When a glove box's inner door swings open, it draws a tray after it through a link. This lug joins the link to the door's clear pane.

Datum: the surface of the pane, which is 5 mm acrylic and must not be pierced.
- The link's vertical pivot lies 14 mm from the pane.
- Link: steel, 2 mm thick and 12 mm wide, with a rounded end of 6 mm radius about the pivot.
- It stands square to the pane when the door is shut and swings sideways by 60° as the door opens.
- A headed pin, 5 mm across and 16 mm long, drops in from above and lifts out without tools.
- If the user pushes on at the end stop, the link pulls with 130 N at 60° from square.
- Nitrogen or argon with vapours; -20 to +70 °C; 200 a year.

As no screw may pass the pane, I make the lug of acrylic too and cement it on: the same material bonds well and grows at the same rate.

It is a block 40 mm wide, 15 mm high and 25 mm deep, sawn and then milled. Its long side lies in the direction of the sideways pull. At the end stop, 113 N acts 14 mm from the joint and 65 N pulls it off. The cement sees 1580 / 4000 + 65 / 600 = 0.5 MPa, a modest stress.

A 2.5 mm slot runs the full width, so the 2 mm link can swing out to the side. It stops 6 mm from the pane; the link's end comes no nearer than 8 mm. Cheeks of 4.5 mm below and 8 mm above hold the pin on both sides of the link. The pin hole is 5.1 mm and goes right through, so the pin drops in and its head rests on top.

The part in FreeCAD (millimetres):

```python
"""Door lug. Cemented to the pane of the inner door, which so has no hole."""

import FreeCAD as App
import Part
from FreeCAD import Vector

DOOR_T = 12
WALL, GROOVE = 1.5, 7
PANE_MID = WALL + GROOVE / 2
THICK = 5
GAP = 3
CRANK_OUT = 8
LINK_SLOT = 2.5
PIN_SEAT = 5.1
LUG_L, LUG_W, LUG_H, LUG_CHEEK = 25, 40, 15, 4.5
LUG_REACH = CRANK_OUT + GAP / 2 + DOOR_T - PANE_MID - THICK / 2

lug = Part.makeBox(LUG_L, LUG_W, LUG_H, Vector(0, -LUG_W / 2, 0))
slot = Part.makeBox(LUG_L, LUG_W, LINK_SLOT, Vector(LUG_REACH - CRANK_OUT, -LUG_W / 2, LUG_CHEEK))
pin_hole = Part.makeCylinder(PIN_SEAT / 2, LUG_H + 2, Vector(LUG_REACH, 0, -1))

result = lug.cut(slot).cut(pin_hole)
Part.show(result)
```
